Under the hub of a pedestal table, four wooden legs meet a wooden column in glued dovetails, and this part ties them together from below, out of sight. The column's end and the legs' undersides lie in one plane. Measured from the column's axis, the legs are 34 mm wide, 90° apart and flat out to 43 mm, where their undersides begin to rise. Pilot holes for 3.5 mm screws wait at 37 mm on each leg's centreline, and at 23 mm in the column midway between the legs. If a joint loosens while someone leans on the table, its leg pulls outward at this level with 1,000 N. The floor is 121 mm below, and damp mops pass there. We need 40 a year.

The load is a pull in one plane, so a flat plate does it. I take 2 mm DC01 steel, laser cut because 40 a year pays for no punch, then tumbled and zinc plated against damp.

A disc of 60 mm covers the four column screws. Four arms, 14 mm wide, run out to 44 mm and leave 5 mm of metal beyond each leg screw's hole. At that hole 10 x 2 mm remains, so 1,000 N gives 50 MPa, which is little for this steel. The single screw in each leg is the weaker link, and has to be tested.

The holes are 4 mm for 3.5 mm screws. That forgives small errors in the pilots, but a loosened leg can shift about half a millimetre before the screws in leg and column both bear.

The part in CadQuery (millimetres):

```python
"""Spider."""

from math import cos, radians, sin
import cadquery as cq

SPIDER_T, SPIDER_W, SPIDER_HUB = 2, 14, 30
LEG_SCREW_R, HUB_SCREW_R = 37, 23
SPIDER_SCREWS = [(r * cos(radians(a)), r * sin(radians(a))) for r, first in ((LEG_SCREW_R, 0), (HUB_SCREW_R, 45)) for a in range(first, 360, 90)]
CLEAR = 4

# each slot spans two opposite legs
legs = cq.Workplane("XY").slot2D(2 * LEG_SCREW_R + SPIDER_W, SPIDER_W).extrude(SPIDER_T)

spider = (
    cq.Workplane("XY")
    .circle(SPIDER_HUB)
    .extrude(SPIDER_T)
    .union(legs)
    .union(legs.rotate((0, 0, 0), (0, 0, 1), 90))
    .faces(">Z")
    .workplane(origin=(0, 0, 0))
    .pushPoints(SPIDER_SCREWS)
    .hole(CLEAR)
)

result = spider
```
